An operator steers a hanging tool by a handle of mild steel tube, 32 mm across with a 3 mm wall. The handle has two halves, and each ends square to one side of a 60 mm square post. This part joins the tube's end to the post, and the handle must come off for repairs.

Take the tube's centre as datum. Two M8 bolts go right through the post and both halves, 33 mm above and 33 mm below it. They have 13 mm heads on one side and 13 mm nuts on the other. On one side of the post each bolt runs in a 14 mm sleeve that ends flush with the face.

A shove of 400 N at the lower grip, 486 mm down, twists each half with 97 Nm about the tube's end. Two per machine, 240 a year.

The part is a flat pad, welded to the tube and bolted to the post. S235 welds to the tube without trouble, and a laser cuts outline and holes together.

The twist puts 97 / 0.066 = 1.5 kN on each bolt, which M8 takes easily. The pad is 8 mm thick, 46 mm wide, which is narrower than the post, and 92 mm high, which leaves 13 mm beyond each bolt.

Between the tube and a bolt's head there remain 33 − 16 − 6.5 = 10.5 mm, for the weld and for a spanner on the nut. The 9 mm holes lie evenly about the middle, so the same pad fits either side of the post.

The part in CadQuery (millimetres):

```python
"""Handle pad."""

import cadquery as cq

CLEAR = {4: 4.5, 5: 5.5, 6: 6.6, 8: 9, 10: 11, 12: 13.5, 16: 17.5}
HANDLE_PAD = dict(w=46, h=92, t=8, screws=66)

PAD_BOLTS = [(0, y) for y in (-HANDLE_PAD["screws"] / 2, HANDLE_PAD["screws"] / 2)]

result = (
    cq.Workplane("XY")
    .rect(HANDLE_PAD["w"], HANDLE_PAD["h"])
    .extrude(HANDLE_PAD["t"])
    .edges("|Z")
    .fillet(6)
    .faces(">Z")
    .workplane(origin=(0, 0, HANDLE_PAD["t"]))
    .pushPoints(PAD_BOLTS)
    .hole(CLEAR[8])
)
```
